- Top guide for two latch bolts that lock a drone's folding arms. A thumb presses the bolts from above.
- Datum: middle of the well's mouth, in the aluminium block's top face, mm, z up.
- Block: 28 wide in x, from y −18 to 23.5; a well of 25.4 × 21, corners R4.2, opens upward at the datum. M2.5 threads at x ±10.5, y ±14.8. Hinge pins at x ±21, y 18 must stay reachable.
- Bolt heads: two halves of an 18 mm disc, each with its flat 1.1 from the middle and corners R2. Locked, their tops stand at z 5.
- Each bolt moves down 2.5 to unlock. Below each head a shoulder, 12 long in y, juts 0.9 past the flat toward the middle, under what parts the heads; it stands at z −2.3 when locked; the bolts may rise 0.8 more, and no further.
- Each bolt's head pushes sideways, along x, with up to 56 N.
- A knock must not press a bolt, and the user should see whether both are up.
- Rain and grit. 300 pieces yearly.

The plate does three jobs: it guides the heads, stops the bolts from rising out, and guards them from a stray knock.

Two half-round windows follow the heads with 0.1 mm of play, and a 2 mm bar stays between them. The guide is 3.5 mm deep, because a pilot reaches 1.5 mm into the well below the 2 mm flange. The pilot, 25.3 × 20.9 mm, also centres the plate, so the four screws need not. Its underside is at z −1.5, which stops the bolts' shoulders after 0.8 mm.

Around the heads stands a ring, 22 mm outside and 18.5 mm inside, up to z 5. Locked buttons lie level with it, so a flat object cannot press them, and a button that stands low or proud is easy to see or feel.

The side load is only 56 N, so 6061 is strong enough, and anodising gives it a hard skin against the sliding heads. It is milled from both sides.

The part in build123d (millimetres):

```python
"""Latch plate. Its ring guards the two buttons, which lie flush in it.
The origin lies 17 under the brief's datum: the block's top face is at z = 17 here."""

from build123d import *

Z = (0, 0, 1)
NZ = (0, 0, -1)
FOOT = (Align.CENTER, Align.CENTER, Align.MIN)
BOTH = (-1, 1)
CLEAR = {2.5: 2.9, 3: 3.4, 4: 4.5, 6: 6.6}
LEAD = 0.4  # lead-in of bores


def corners(x, y, at=(0, 0)):
    return [(at[0] + i * x, at[1] + j * y) for i in BOTH for j in BOTH]


BLOCK_X, BLOCK_OUT, BLOCK_Z = 14, 18, 17
WELL = (25.4, 21)
WELL_R = 4.2
PLATE_T, PLATE_SCREWS = 2, corners(10.5, 14.8)
PILOT_Z, GUARD_D, GUARD_BORE, BUTTON_D, BUTTON_TOP = BLOCK_Z - 1.5, 22, 18.5, 18, 22
BOLT_PLAY = 0.1
BOLT_R = 2
DIVIDER = 1


def toward(at, way):
    """A place whose z points along way."""
    return Location(Plane(at, z_dir=way))


def rod(at, way, d, length, mode=Mode.ADD):
    with Locations(toward(at, way)):
        Cylinder(d / 2, length, align=FOOT, mode=mode)


def hole(at, way, d, depth, lead=0):
    rod(at, way, d, depth, Mode.SUBTRACT)
    if lead:
        with Locations(toward(at, way)):
            Cone(d / 2 + lead, d / 2, lead, align=FOOT, mode=Mode.SUBTRACT)


def pad(length, width, radius, at=(0, 0), z=0):
    with BuildSketch(Plane.XY.offset(z)) as sketch:
        with Locations(at):
            RectangleRounded(length, width, radius)
    return sketch.sketch


def half_button(z, play=0):
    """The outline of a bolt's head, or with play of its window."""
    with BuildSketch(Plane.XY.offset(z)) as sketch:
        Circle(BUTTON_D / 2 + play)
        with Locations((DIVIDER + BOLT_PLAY - play, 0)):
            Rectangle(BUTTON_D, 2 * BUTTON_D, align=(Align.MIN, Align.CENTER), mode=Mode.INTERSECT)
        fillet([v for v in sketch.vertices() if abs(v.Y) > 1], BOLT_R + play)
    return sketch.sketch


top = BLOCK_Z + PLATE_T
with BuildPart() as plate:
    extrude(pad(2 * BLOCK_X, 2 * BLOCK_OUT, 3, z=BLOCK_Z), PLATE_T)
    extrude(pad(WELL[0] - 0.1, WELL[1] - 0.1, WELL_R, z=PILOT_Z), BLOCK_Z - PILOT_Z)
    rod((0, 0, top), Z, GUARD_D, BUTTON_TOP - top)
    hole((0, 0, BUTTON_TOP), NZ, GUARD_BORE, BUTTON_TOP - top, LEAD)
    for turn in (0, 180):
        extrude(Rot(0, 0, turn) * half_button(PILOT_Z, BOLT_PLAY), top - PILOT_Z, mode=Mode.SUBTRACT)
    for x, y in PLATE_SCREWS:
        hole((x, y, top), NZ, CLEAR[2.5], PLATE_T)

result = plate.part
```
